A ball screw's 20 mm journal carries two angular-contact bearings, and behind them the bearing block has a wall 12 mm thick with a 34 mm hole. The M20 x 1 lock nut, 32 mm across, has to clamp the inner rings, 27 mm across, from outside that wall, where a hook spanner reaches it; this part passes on the clamping force. It turns with the screw and sees up to 7.6 kN of thrust besides the nut's preload. Each machine has two such screws, so 60 parts a year.

Without a sleeve the lock nut would sit inside the 34 mm hole, with 1 mm round it and no room for a spanner. A length of 13 mm brings it 1 mm clear of the 12 mm wall.

The outside is 25 mm. That stays within the 27 mm inner ring, so the sleeve can't touch the seals or the outer ring, and leaves 4.5 mm to the hole. The bore is 20.1 mm, an easy slide over the journal's thread. The ring of steel between has π/4 x (25² − 20.1²) = 174 mm², so 7.6 kN makes 44 MPa, and mild steel S235 leaves room for the preload.

The faces matter most: if they aren't parallel, tightening the nut bends the screw. The sleeve is turned, bored and parted off, then faced to length.

The model, in build123d:

```python
"""Bearing spacer."""

from functools import cache
from build123d import *

LOW = (Align.CENTER, Align.CENTER, Align.MIN)
BIG = dict(d=25, lead=10, journal=20, journal_l=51, thread_l=15, end=17, end_l=25,  # X and Y
           nut=40, nut_l=85, flange=62, flange_t=12, flats=48, circle=51,  # DIN 69051 flanged nut
           bearing=42, bearing_w=12, ring=27, shoulder=34, wall=12, cap_screw=5, cap_holes=38, spacer=25, spacer_l=13, lock=32, lock_t=12,  # 7004 pair
           height=42, rows=22, coupling=40, coupling_l=50, coupling_at=52, gear_at=118,
           frame=80, gear_l=86, adaptor_l=42, pilot=60, gear_circle=70, shaft=20, shaft_l=36,  # planetary gearbox, frame 80
           motor_l=112, motor_pilot=70, motor_circle=90, motor_shaft=19, motor_shaft_l=35, screw=6, flange_l=8)  # 750 W servo
SMALL = dict(d=20, lead=5, journal=15, journal_l=44, thread_l=12, end=12, end_l=20,  # Z
             nut=36, nut_l=51, flange=58, flange_t=10, flats=44, circle=47,
             bearing=35, bearing_w=11, ring=22.7, shoulder=29, wall=10, cap_screw=4, cap_holes=33, spacer=20, spacer_l=11, lock=25, lock_t=9,  # 7202 B pair
             height=31, rows=18, coupling=30, coupling_l=40, coupling_at=46, gear_at=100,
             frame=60, gear_l=75, adaptor_l=36, pilot=40, gear_circle=52, shaft=14, shaft_l=30,  # planetary gearbox, frame 60
             motor_l=125, motor_pilot=50, motor_circle=70, motor_shaft=14, motor_shaft_l=30, screw=5, flange_l=8)  # 400 W servo with brake
DRIVE = {25: BIG, 20: SMALL}
SPACER_PLAY = 0.1


def rod(d, z0, z1, mode=Mode.ADD):
    with Locations((0, 0, min(z0, z1))):
        Cylinder(d / 2, abs(z1 - z0), align=LOW, mode=mode)


def spacer(size):
    """The sleeve between the inner rings and the lock nut."""
    s = DRIVE[size]
    with BuildPart() as sleeve:
        rod(s["spacer"], 0, -s["spacer_l"])
        Hole((s["journal"] + SPACER_PLAY) / 2)
    return sleeve.part


@cache
def make_bearing_spacer():
    return spacer(25)


result = make_bearing_spacer()
```
